- A blue signal light that people see from ahead and from the side. Seen from ahead, it sits on the left front corner of a robot's tower, 770 mm up; the right corner has a mirrored one.
- Tower cover: 3 mm plastic, upright at this height, flat in front and curving into the side. The front lies 200 mm ahead of the robot's middle. The curve starts 160 mm left of the middle and meets the side 191 mm left and 130 mm ahead of it. One round hole of up to 25 mm may be made in the middle of the curve.
- Screen surround: its edge is 158 mm left of the robot's middle.
- Light source: a 20 x 26 mm board inside the cover, with LEDs in its middle and two 2.7 mm holes, 17 mm apart, one above the other. The lens has to carry it.
- The outside is wiped with disinfectant and should have no deep ledges.
- 200 a year.

To be seen from two sides, the light has to wrap round the corner. A curved piece like this with a stem on its back, 200 times a year, would not repay a mould, so it is printed in translucent resin.

The visible band is 30 mm high. It starts 1 mm from the screen's surround and runs round the curve to 2 mm short of the side, where it already faces almost squarely sideways. It follows the cover's curve and stands only 2.5 mm proud, with 0.2 mm behind it for glue.

A 23 mm stem on the back goes through the cover's hole. It locates the lens, brings in the light and carries the board. It reaches 10 mm in from the cover's outer face, so its end stands 7 mm clear inside, where the board can be screwed on. A pocket 12 mm wide and 6 mm deep takes the LEDs. The two 1.8 mm pilot holes for 2.2 mm tapping screws fit between pocket and rim, with at least 1.6 mm of resin on each side.

The part in CadQuery (millimetres):

```python
"""Left light lens."""

import math
import cadquery as cq

LEFT, RIGHT = FRONT, REAR = SIDES = (-1, 1)  # signs of x and of y
BOND = 0.1
SKIN_ROWS = [  # z, half width, half length, half width of the end face, its crown, front corner, rear corner, rear draft
    (40, 267, 283, 184, 16, 100, 100, 3),
    (124, 264, 276, 178, 16, 100, 100, 3),
    (260, 258, 261, 168, 15, 100, 100, 3),
    (400, 249, 234, 162, 11, 92, 92, 3),
    (450, 244, 219, 160, 6, 87, 84, 3),
    (520, 234, 200, 160, 0, 80, 66, 3),
    (650, 213, 200, 160, 0, 74, 46, 3),
    (740, 198, 200, 160, 0, 70, 40, 3),
    (790, 198, 200, 160, 0, 70, 40, 3),
    (880, 206, 200, 160, 0, 68, 40, 5),
    (1140, 225, 200, 160, 0, 64, 46, 10),
]
FRONT_DRAFT = 3
STATION = 20
BEZEL_HALF = 158
LIGHT_Z, LIGHT_HEIGHT, LIGHT_PROUD, LIGHT_BACK, LIGHT_STEM, LIGHT_DEPTH, LIGHT_SCREW = 770, 30, 2.5, -132, 23, 10, 8.5


def skin_row(z):
    """The sizes of SKIN_ROWS at any height, on curves that never overshoot the rows."""
    rows, last = SKIN_ROWS, len(SKIN_ROWS) - 2
    k = max(0, min(last, sum(row[0] <= z for row in rows) - 1))

    def slope(i, c):
        p, q = ((rows[j + 1][c] - rows[j][c]) / (rows[j + 1][0] - rows[j][0]) for j in (max(i - 1, 0), min(i, last)))
        return 2 * p * q / (p + q) if p * q > 0 else 0

    h = rows[k + 1][0] - rows[k][0]
    t = (z - rows[k][0]) / h
    return [(1 + 2 * t) * (1 - t) ** 2 * rows[k][c] + t * (1 - t) ** 2 * h * slope(k, c)
            + t * t * (3 - 2 * t) * rows[k + 1][c] + t * t * (t - 1) * h * slope(k + 1, c) for c in range(1, 8)]


def half_plan(row, end, z, side_in=0, end_in=0):
    """Five edges round the front or rear half: drafted side, corner, crowned face, corner, side."""
    wide, reach, flat, crown = row[:4]
    corner, draft = row[4 + (end > 0)], math.tan(math.radians(row[6] if end > 0 else FRONT_DRAFT))
    shoulder = reach - crown - corner
    a = cq.Vector(wide - side_in, 0, z)
    b = cq.Vector(wide - side_in - draft * shoulder, end * shoulder, z)
    c = cq.Vector(flat, end * (reach - crown - end_in), z)
    b1 = b + cq.Vector(-draft, end, 0) * (0.55 * abs(c.y - b.y))
    c1 = c + cq.Vector(1, -end * 2 * crown / flat, 0) * (0.55 * (b.x - c.x))
    runs = [(a, b), (b, b1, c1, c), (c, cq.Vector(0, c.y + end * 2 * crown, z), cq.Vector(-c.x, c.y, z))]
    runs += [[cq.Vector(-p.x, p.y, z) for p in reversed(run)] for run in runs[1::-1]]
    return [cq.Edge.makeBezier(list(run)) for run in runs]


def skin(end, run, inset=0):
    """The front or rear half of the body as a solid; a negative inset, as used here, sets its surface outward."""
    sections = []
    for z in range(run[0], run[1] + 1, STATION):
        side_in, end_in = (inset * math.hypot(1, (above - below) / 2) for above, below in zip(skin_row(z + 1)[:2], skin_row(z - 1)))
        edges = half_plan(skin_row(z), end, z, side_in, end_in)
        closing = cq.Edge.makeLine(edges[-1].endPoint(), edges[0].startPoint())
        sections.append(cq.Wire.assembleEdges(edges + [closing]))
    return cq.Workplane(obj=cq.Solid.makeLoft(sections))


def seat(surface, u, z, outward):
    """A place on the skin with its z along the normal and its y upward."""
    point = surface(u, z)
    normal = (surface(u + 0.01, z) - point).cross(surface(u, z + 0.01) - point).normalized()
    normal = normal * math.copysign(1, normal.dot(cq.Vector(outward)))
    return cq.Plane(point, cq.Vector(0, 0, 1).cross(normal), normal)


def light_seat(side):
    return seat(lambda t, z: half_plan(skin_row(z), FRONT, z)[2 - side].positionAt(t), 0.5, LIGHT_Z, (side, 0, 0))


side = LEFT

run, place = (LIGHT_Z - 2 * STATION, LIGHT_Z + 2 * STATION), light_seat(side)
outline = (
    cq.Workplane("XZ", origin=(0, LIGHT_BACK, 0))
    .center(side * (BEZEL_HALF + 41), LIGHT_Z)
    .rect(80, LIGHT_HEIGHT)
    .extrude(90)
    .edges("|Y")
    .fillet(5)
)
back = cq.Workplane(place).workplane(offset=-LIGHT_DEPTH)
stem = back.circle(LIGHT_STEM / 2).extrude(LIGHT_DEPTH + 0.5)
bore = back.circle(12 / 2).extrude(6)
screws = back.pushPoints([(0, e * LIGHT_SCREW) for e in SIDES]).circle(1.8 / 2).extrude(7)

result = (
    skin(FRONT, run, -LIGHT_PROUD)
    .cut(skin(FRONT, run, -2 * BOND))
    .intersect(outline)
    .union(stem)
    .cut(bore)
    .cut(screws)
)
```
